Please design the holder for the two bearings of a rack-and-pinion drive. It stands on a flat steel plate, 4.76 mm thick, which has an 18 mm hole on the shaft's axis and can be drilled as you like.

Measure from the plate's face. The bearings are type 608: 8 x 22 x 7 mm. The pinion's middle is 30.2 mm out, overhung beyond the housing, and a belt pulls on the shaft 11.9 mm behind the plate's face. The belt's pulley, 61 mm across, turns 0.8 mm clear of the plate's back. Tooth load reaches 255 N, belt pull about 126 N plus tension. A fixed rack begins 23.9 mm out, and a beam passes 25.7 mm below the axis; the housing must clear both. The drive reverses constantly, in a clean room-temperature lab. Yearly need: 300.

The rack leaves 23.9 mm of length, so I make the housing 22.24 mm long and set the bearings at its two ends, as far apart as they will go: 15.24 mm between middles. The overhung pinion then loads the nearer bearing with 255 x (11.5 + 15.24) / 15.24 = 447 N, modest for a 608.

It is a plain ring, turned from aluminium bar. The 38 mm outside leaves 6.7 mm above the beam. Both seats are bored to 21.98 mm for a light press on the 22 mm rings, with a short lead-in. A 19 mm bore between them leaves a shoulder behind each outer ring, and the plate, with its smaller 18 mm hole, covers the rear one.

Four M3 holes on a 21 mm square take countersunk screws from behind the plate, so no flange is needed and no head stands in the pulley's way. They leave 2.4 mm of wall to the seat and 2.7 mm to the outside.

The model, in CadQuery:

```python
"""Bearing housing."""

import cadquery as cq

P5 = 4.76
DRIVE_Y = (318, 318 + P5)  # the drive's plate
DRIVE_BEARING_Y = 345
BEARING_SEAT = 21.98

long, seat = DRIVE_BEARING_Y - DRIVE_Y[1], BEARING_SEAT / 2
housing = (
    cq.Workplane("XZ")
    .polyline([(11.4, 0), (18.5, 0), (19, 0.5), (19, long - 0.5), (18.5, long), (11.4, long), (seat, long - 0.4), (seat, long - 7), (9.5, long - 7), (9.5, 7), (seat, 7), (seat, 0.4)])
    .close()
    .revolve(360, (0, 0, 0), (0, 1, 0))
)
bores = cq.Workplane("XY").rarray(21, 21, 2, 2).circle(3 / 2).extrude(9.5)
housing = housing.cut(bores)

result = housing
```
